- Upright that keeps a tilting conveyor from swaying sideways. One stands on each side.
- Datum: the floor, and the post's inner face. The post stands on a 16 mm foot plate.
- An 80 mm square nylon pad on the conveyor slides along the inner face. Its centre travels from 174 to 636 mm up.
- Side load: 750 N from the pad, at any height.
- One post also carries two bar switches on its front face, 19 mm from the inner face, at 90 and 578 mm up. Each has two M4 screws, 60 mm apart vertically, and a cable that should run out of sight.
- A 4 mm cap closes the top.
- 300 a year, in a dry hall.

The pad needs a flat face at least 80 mm wide, and the cables need a hollow, so box tube does both jobs. The post is 60 x 120 x 5 mm tube in S235, with the 120 mm side toward the pad.

It is sawn to 659 mm. On its foot plate it ends at 675 mm, about level with the pad's top edge at full lift.

With the pad at its highest, 750 N x 0.62 m = 465 N m. Across the thin way the section modulus is about 32,000 mm³, so the stress is about 15 MPa and the top moves about 0.3 mm. The size comes from the pad and not from strength.

The switches' holes, tapped M4, and 13 mm cable holes go through front and rear walls. Both posts get them, so one piece serves either side.

The model, in CadQuery:

```python
"""Guide post. z = 0 is the floor, and the origin lies on the post's axis: the inner face is x = -30, the front face y = -60.

POST_X (the inner face) and TILT_SWITCH_X are measured from the conveyor's middle.
"""

import cadquery as cq

FOOT_T = 16
POST = (60, 120, 5)
POST_X = 656
POST_TOP = 679
POST_CAP = 4
TILT_SWITCH_X = 675
TILT_SWITCH_Z = (90, 578)
TILT_SWITCH_SCREWS = 60
POST_WAY = 13  # for the switches' cables


def bar(width, height, length, wall=0):
    """Flat bar or box tube along Z, about its middle."""
    part = cq.Workplane("XY").box(width, height, length)
    if wall:
        bore = (
            cq.Workplane("XY")
            .box(width - 2 * wall, height - 2 * wall, length)
            .edges("|Z")
            .fillet(wall)
        )
        part = part.edges("|Z").fillet(2 * wall).cut(bore)
    return part


length, x = POST_TOP - POST_CAP - FOOT_T, TILT_SWITCH_X - POST_X - POST[0] / 2
result = (
    bar(*POST[:2], length, POST[2])
    .translate((0, 0, FOOT_T + length / 2))
    .copyWorkplane(cq.Workplane("XZ", origin=(x, -POST[1] / 2, 0)))
    .pushPoints([(0, z) for z in TILT_SWITCH_Z])
    .hole(POST_WAY)
    .pushPoints([(0, z + s * TILT_SWITCH_SCREWS / 2) for z in TILT_SWITCH_Z for s in (-1, 1)])
    .hole(4)
)
```
